Four cables pass through the middle of a spinning hollow shaft in a robot's forearm drive. Something fixed must keep them off the shaft. Distances run inward from the outer face of the drive's cover.

- The cover has a 22.1 mm hole from 0 to 7 mm, which holds the part.
- The shaft's bore is 24 mm, from 12 to 160 mm. It turns at up to 2340 rpm.
- An O-ring of 2 mm cord, in a 25.4 mm groove, seals on the part's far end between 226.4 and 229 mm. It turns slowly through ±190° with the forearm, and is pushed over that end blind at assembly.
- A plastic bush beside the O-ring carries the part's far end. Its bore is 22.4 mm, from 215 to 226.4 mm, and it too turns with the forearm.
- A stop face lies at 233 mm.
- The cables form a bundle 16 mm across and must lie loose, inside a slippery liner 0.5 mm thick.
- 300 are needed a year.

Stock aluminium tube of 22 x 1 mm suits both sides. Outside, it leaves 1 mm all round in the 24 mm shaft and squeezes the 2 mm O-ring cord into a gap of 1.7 mm. Inside, its 20 mm bore takes the liner and still leaves the cables room to twist.

The tube is 237 mm long. It stands 6 mm out of the cover, where it is glued in, and ends at 231 mm. That is 2 mm past the O-ring and 2 mm short of the stop face.

In the cover's 7 mm hole alone the tube could lean 0.1 mm in 7, which is over 2 mm at the shaft's far end, and it would rub. The bush holds it central, with 0.2 mm all round, so the glue must set with the cover screwed on and the tube in the bush.

The O-ring's free opening is 25.4 - 4 = 21.4 mm, so a square 22 mm end would cut it. The last 1.6 mm tapers at 15° to 21.1 mm, which enters freely. The taper starts just beyond the ring's seat.

The tube is sawn to length, its taper is turned, and it is polished for the seal.

The part in build123d (millimetres):

```python
"""Guard tube. It runs inward from z = 0, its end outside the cover; the cover's outer face is at z = 6."""

import math
from build123d import *

def grid(us, vs):
    return [(u, v) for u in us for v in vs]


GUARD_D = 22
GUARD_WALL = 1
GUARD_LENGTH = 237
GUARD_LEAD, GUARD_LEAD_ANGLE = 1.6, 15  # the taper by which the tube enters its O-ring, as ISO 3601-2


def point(axis, at, level):
    """The point at level along the axis; at gives its other two coordinates in the order x, y, z."""
    xyz = list(at[:2])
    xyz.insert("XYZ".index(axis[-1]), level)
    return Vector(*xyz)


def outward(side):
    return point(side, (0, 0), -1 if side[0] == "-" else 1)


def outline(corners, place, inset=0):
    """A face bounded by lines and corner arcs, moved inward by inset; place puts (u, v) into space."""
    points = [Vector(c[0], c[1]) for c in corners]
    sense = math.copysign(1, sum(a.cross(b).Z for a, b in zip(points, points[1:] + points[:1])))
    bends = []
    for k, p in enumerate(points):
        come, go = (p - points[k - 1]).normalized(), (points[(k + 1) % len(points)] - p).normalized()
        turn = math.atan2(come.cross(go).Z, come.dot(go))
        p += Vector(0, 0, sense).cross(come + go) * (inset / (1 + come.dot(go)))
        r = corners[k][2] if len(corners[k]) > 2 else 0
        if r:
            r = max(r - math.copysign(1, turn * sense) * inset, r / 4)
            leg = r * math.tan(abs(turn) / 2)
            bends.append([p - come * leg, p + (go - come).normalized() * (math.hypot(r, leg) - r), p + go * leg])
        else:
            bends.append([p])
    bends = [[place((p.X, p.Y)) for p in bend] for bend in bends]
    edges = []
    for bend, after in zip(bends, bends[1:] + bends[:1]):
        if len(bend) > 1:
            edges.append(Edge.make_three_point_arc(*bend))
        if (after[0] - bend[-1]).length > 1e-6:
            edges.append(Edge.make_line(bend[-1], after[0]))
    return Face(Wire(edges))


def spin(axis, section, at=(0, 0), mode=Mode.ADD):
    """Revolves a half section about the axis through at."""
    face = outline(section, lambda p: point(axis, (at[0], at[1] + p[0]), p[1]))
    return revolve(face, Axis(point(axis, at, 0), outward(axis[-1])), mode=mode)


def on_guard_lead(length):
    """(radius, z) that far along the guard tube's taper."""
    return GUARD_D / 2 - length * math.tan(math.radians(GUARD_LEAD_ANGLE)), GUARD_LENGTH - GUARD_LEAD + length


with BuildPart() as guard:
    spin("Z", [*grid((GUARD_D / 2 - GUARD_WALL,), (GUARD_LENGTH, 0)), (GUARD_D / 2, 0), on_guard_lead(0), on_guard_lead(GUARD_LEAD)])

result = guard.part
```
